A grill's thermostat has to stand off a warm metal wall, with its spindle pointing outward. This bracket holds it there.

Datum: the spindle's axis and the wall's face.
- Thermostat case: 40 mm wide, 34 high. Its front face is to lie 28 mm from the wall, its back 4 mm from it.
- Front fixings: two M4 threads, 14 mm either side of the axis, and a 10 mm bush on the axis.
- Flat terminals, 0.8 mm thick, stick out sideways to 30 mm from the axis, 14 mm above and below it. They are live and need air round them.
- Wall fixings: two M4 studs with nuts and 8 mm washers, 31 mm either side of the axis, at its height.
- Torque from the knob up to 0.3 N·m.
- Wall up to about 130 °C, in a dry wiring space.

Quantity: 30,000 a year.

A strap bent like a hat holds the case by its front and leaves the back in free air. It is 1 mm galvanised DX51D, which is enough in a dry space. A progressive die makes the holes and the four bends, with inside radii of one thickness.

Inside, the hat is 42 mm wide, which leaves 1 mm each side of the case, and its front lies 28 mm off the wall. The strap is only 18 mm high, so the terminals pass above and below it with 4.6 mm of air.

The feet reach 38 mm from the axis, so a washer on the stud at 31 has full support. Knob torque puts just 300 / 62 = 5 N sideways on each stud. The bush has a 10.6 mm hole and the screws and studs 4.5 mm holes. Corners are rounded 1 mm, and the part is tumbled to take off burrs near the leads.

The part in CadQuery (millimetres):

```python
"""Thermostat bracket.

x runs outward from the wall's face and z up from the table under the grill,
so the spindle's axis lies at y = 0, z = knob_z.
"""

import cadquery as cq

m4_clear = 4.5
sheet_corner = 1
knob_z = 53.5
stat_h = 28
stat_screw_y, bush_d = 14, 10  # standard fixing: two M4 at 28
bracket_t, strap_w, strap_y, foot_y, foot_stud_y = 1, 18, 21.5, 38, 31


def pair(y, z):
    return [(-y, z), (y, z)]


t, front = bracket_t, stat_h + bracket_t
inner_y, outer_y = strap_y - t / 2, strap_y + t / 2

# half of the bent strip, with inside radius t and outside radius 2 * t
bracket = (
    cq.Workplane("XY", origin=(0, 0, knob_z - strap_w / 2))
    .moveTo(stat_h, 0)
    .lineTo(stat_h, inner_y - t)
    .tangentArcPoint((-t, t))
    .lineTo(2 * t, inner_y)
    .tangentArcPoint((-2 * t, 2 * t))
    .lineTo(0, foot_y)
    .lineTo(t, foot_y)
    .lineTo(t, outer_y + t)
    .tangentArcPoint((t, -t))
    .lineTo(front - 2 * t, outer_y)
    .tangentArcPoint((2 * t, -2 * t))
    .lineTo(front, 0)
    .close()
    .extrude(strap_w)
    .mirror("XZ", union=True)
)
bracket = bracket.edges("|X and (<Y or >Y)").fillet(sheet_corner)

bracket = (
    bracket.copyWorkplane(cq.Workplane("YZ"))
    .pushPoints(pair(foot_stud_y, knob_z) + pair(stat_screw_y, knob_z))
    .circle(m4_clear / 2)
    .cutThruAll()
)
bracket = (
    bracket.copyWorkplane(cq.Workplane("YZ"))
    .pushPoints([(0, knob_z)])
    .circle((bush_d + 0.6) / 2)
    .cutThruAll()
)

result = bracket
```
